- One of a pair that takes the push of a hydraulic cylinder into a scissor lift's cross tube.
- Datum: the axis of the cylinder's eye. The eye is 30 mm wide and 50 mm in diameter; one lug stands on each side of it.
- Pin: 25 mm in diameter. It comes out for service, and an M6 screw, 21 mm from its axis, must keep it from turning.
- Cross tube: 60 × 60 mm, 5 mm wall, its middle 58 mm above the datum.
- The pair carries 22.5 kN. The push points towards the tube's rear and rises 18 to 21 degrees from the line of the arms.
- 400 a year; oil, dust and rain.

Most of the push runs past the tube, not into it: about 10.5 kN a lug, 28 mm below the tube's underside. That tips the lug with about 300 N·m. A plate welded only underneath would put all of this into one 60 mm seam.

So the outline is an L. It lies along the underside and also climbs 50 mm up the tube's rear face. As the eye is pushed to the rear, the upper leg is pressed against the tube, and steel carries part of the moment in place of the weld.

The eye passes only 3 mm below the tube, so a 5 mm fillet between the lugs would foul it there. Under the tube, each lug must be welded on its outer face only. 5 mm fillets on that face alone see about 100 MPa at their worst end, which they bear.

The plate is 10 mm S355, laser-cut. The pin bears on it with 11.3 kN / (25 × 10) = 45 MPa, and a radius of 27 mm leaves 14.5 mm round the hole. The M6 hole sits at 30 degrees, up towards the rear. That is almost in line with the push, and leaves only 5.5 mm of steel between it and the pin's hole. This steel is pressed, not pulled, and even three times the pin's 45 MPa, 135 MPa, is far below the 355 MPa at which it yields. Both lugs are the same, and their pin holes are reamed in line after welding.

CAD program (CadQuery, mm):

```python
"""Rod lug."""

import math

import cadquery as cq

THICK = 10
PUSH_TUBE = (60, 60, 5)
PIN_D = 25
PIN_SCREW_AT = 21
PUSH_DROP = 58

ROD_PIN_SCREW = (
    PIN_SCREW_AT * math.cos(math.radians(30)),
    PIN_SCREW_AT * math.sin(math.radians(30)),
)

half = PUSH_TUBE[0] / 2
under = PUSH_DROP - half
lug = (
    cq.Workplane("XY")
    .polyline([
        (-half, under),
        (-half, 0),
        (half, 0),
        (half + 18, under),
        (half + 18, under + 44),
        (half, under + 50),
        (half, under),
    ])
    .close()
    .extrude(THICK)
    .pushPoints([(0, 0)])
    .circle(under - 1)
    .extrude(THICK)
    .pushPoints([(0, 0)])
    .circle(PIN_D / 2)
    .cutThruAll()
    .pushPoints([ROD_PIN_SCREW])
    .circle(6 / 2)
    .cutThruAll()
)

result = lug
```
